Background: a rail carriage has a hollow beam along each side, with wheels inside it. This part is the beam's outer wall on one side. Lengths count from the carriage's middle, forward positive; heights from the rail's top.

- End caps close the beam at -1,120 and +990 mm. A top strip lies on the wall at height 127 mm.
- Two 25 mm wheel axles pass through at -1,040 and +920, height 62.5. Each brings 2.3 kN.
- A 30 mm pivot pin passes through at -500, height 100. It brings 6 kN lengthways.
- Each pin is locked by a bar with two M8 screws, 20 mm either side of its axis: 21.7 above the axles, 24.2 below the pivot pin.
- The wall's share of the beam's bending is 1 kN m, at the pivot pin.
- Keep at least 5 mm above the rail.
- The pins must line up with an inner wall in the same weldment.
- 36 a year.

A long flat wall with a few holes suits laser-cut plate. I choose 8 mm S355, 2,110 mm long to fill the space between the end caps, and 117 mm high. That puts its lower edge 10 mm above the rail.

The section to check is at the 30 mm pivot hole, which sits high in the plate. With the hole taken out, about 10,500 mm³ of section modulus remains. The 1 kN m then gives 95 MPa, even without help from the top strip. The pin's 6 kN on 30 x 8 mm is only 25 MPa.

Welding will pull the beam, so no hole is cut beforehand. The 25 and 30 mm holes are drilled in line through both walls of the finished weldment, with a 0.5 mm lead-in for the pins. The six M8 holes for the locking bars are also made then, so they sit true to the pins. At 8 mm the plate gives those screws one diameter of thread.

CAD program (FreeCAD, mm):

```python
"""Near outer cheek: the outer wall of the beam on the near side.

X counts from the carriage's middle, Y up from the wall's lower edge, which is 10 above the rail; Z points outward.
The heights in the constants count from the floor, with the rail's top at 300.
"""

import FreeCAD as App
import Part
from FreeCAD import Vector

SHAFT_D = 25
LEAD_IN = 0.5
RAIL_TOP = 300
SIDE_LOW = 310
SIDE_TOP = 435
SIDE_T = 8
SIDE_BACK = -1120  # rear end of the near beam
SIDE_FRONT = 990
WHEEL_D = 125
WHEEL_X = (-1040, 920)
WHEEL_Z = RAIL_TOP + WHEEL_D / 2
AXLE_SLOT = 5
KEEPER = (70, 28, 6)  # DIN 15058
KEEPER_HOLES = (-20, 20)
KEEPER_RISE = KEEPER[1] / 2 - AXLE_SLOT + 0.2  # the locking bar's middle above an axle's top, or below the pivot pin's underside
PIVOT_X, PIVOT_Z = -500, 400
PIN_D = 30


def rims(part, d, *heights):
    """The circular edges of that diameter at those heights."""
    return [e for e in part.Edges
            if isinstance(e.Curve, Part.Circle)
            and abs(2 * e.Curve.Radius - d) < 1e-3
            and any(abs(e.Curve.Center.z - z) < 1e-3 for z in heights)]


def drill(part, d, places, t):
    """Plain holes through a plate of that thickness."""
    return part.cut([Part.makeCylinder(d / 2, t + 2, Vector(x, y, -1)) for x, y in places])


def pin_holes(part, d, places, t):
    """Holes through a plate of that thickness, with a lead-in on both faces."""
    part = drill(part, d, places, t)
    return part.makeChamfer(LEAD_IN, rims(part, d, 0, t))


threads = [(x + hole, WHEEL_Z + SHAFT_D / 2 + KEEPER_RISE) for x in WHEEL_X for hole in KEEPER_HOLES]
threads += [(PIVOT_X + hole, PIVOT_Z - PIN_D / 2 - KEEPER_RISE) for hole in KEEPER_HOLES]

p = Part.makeBox(SIDE_FRONT - SIDE_BACK, SIDE_TOP - SIDE_T - SIDE_LOW, SIDE_T, Vector(SIDE_BACK, 0, 0))
p = drill(p, 8, [(x, z - SIDE_LOW) for x, z in threads], SIDE_T)
p = pin_holes(p, SHAFT_D, [(x, WHEEL_Z - SIDE_LOW) for x in WHEEL_X], SIDE_T)
p = pin_holes(p, PIN_D, [(PIVOT_X, PIVOT_Z - SIDE_LOW)], SIDE_T)

result = p
Part.show(result)
```
